Inside each large joint of our robot arm, a plate has to hold a small plastic bearing ring on the joint's axis. That ring steadies the end of a slowly turning cable tube and centres the encoder's read board, so the plate's middle must stay true to its mounting holes.

All sizes are from the joint's axis. The plate is clamped by four M3 screws on an 88 mm circle, at 45° and every 90° from there, between the read board below and 3 mm spacers above. The plastic ring has a 23.1 mm spigot. The housing's bore round the plate is 97 mm.

Wiring has to pass the plate. The harness needs a round bay 24 mm across, centred 46 mm out at 0°. Motor leads pass at 90° and brake and encoder leads at 270°, all between 31 and 46 mm out and within 6 mm of the centre line.

Loads are only the drag of the cables. We need 900 a year.

This is a flat part with light loads, so I cut it by laser from 1.5 mm 5052 sheet. Only the middle hole needs more accuracy than the laser gives. It is reamed to 23 mm, which holds the 23.1 mm spigot by a light press.

The outline starts as a 96 mm disc, half a millimetre clear of the housing all round. Four round scallops, 48 mm across and centred 54 mm out, turn it into a cross. They cut in to 30 mm from the axis, which clears the harness bay and both sets of leads. Only three sides need an opening, but with the fourth the plate fits in any quarter turn.

What remains is four arms, 28 mm wide at their narrowest, running straight to the screws, and 18.5 mm of metal round the middle hole where the scallops come closest. The screw holes are 3.4 mm, which lets the plate shift 0.2 mm to each side on its screws. So the plastic ring is slid over the tube first, which centres the plate, and only then are the screws tightened.

The model, in CadQuery:

```python
"""Large carrier plate."""

import cadquery as cq

CLEAR = {2.5: 2.9, 3: 3.4, 4: 4.5, 5: 5.5, 6: 6.6, 8: 9}
rim = 97
post, post_pcd, scallop_d, scallop_at = 3, 88, 48, 54
tube_d = 19
DIAGONAL = 45
PLATE_T = 1.5
board_d, ring_seat = rim - 1, tube_d + 4


def cross_plate(bore):
    """Four arms to the screws, with open bays for the wiring between them."""
    return (
        cq.Workplane("XY")
        .circle(board_d / 2)
        .circle(bore / 2)
        .extrude(PLATE_T)
        .faces(">Z")
        .workplane(origin=(0, 0, PLATE_T))
        .polarArray(scallop_at, 0, 360, 4)
        .circle(scallop_d / 2)
        .cutThruAll()
        .faces(">Z")
        .workplane(origin=(0, 0, PLATE_T))
        .polarArray(post_pcd / 2, DIAGONAL, 360, 4)
        .hole(CLEAR[post])
    )


result = cross_plate(ring_seat)
```
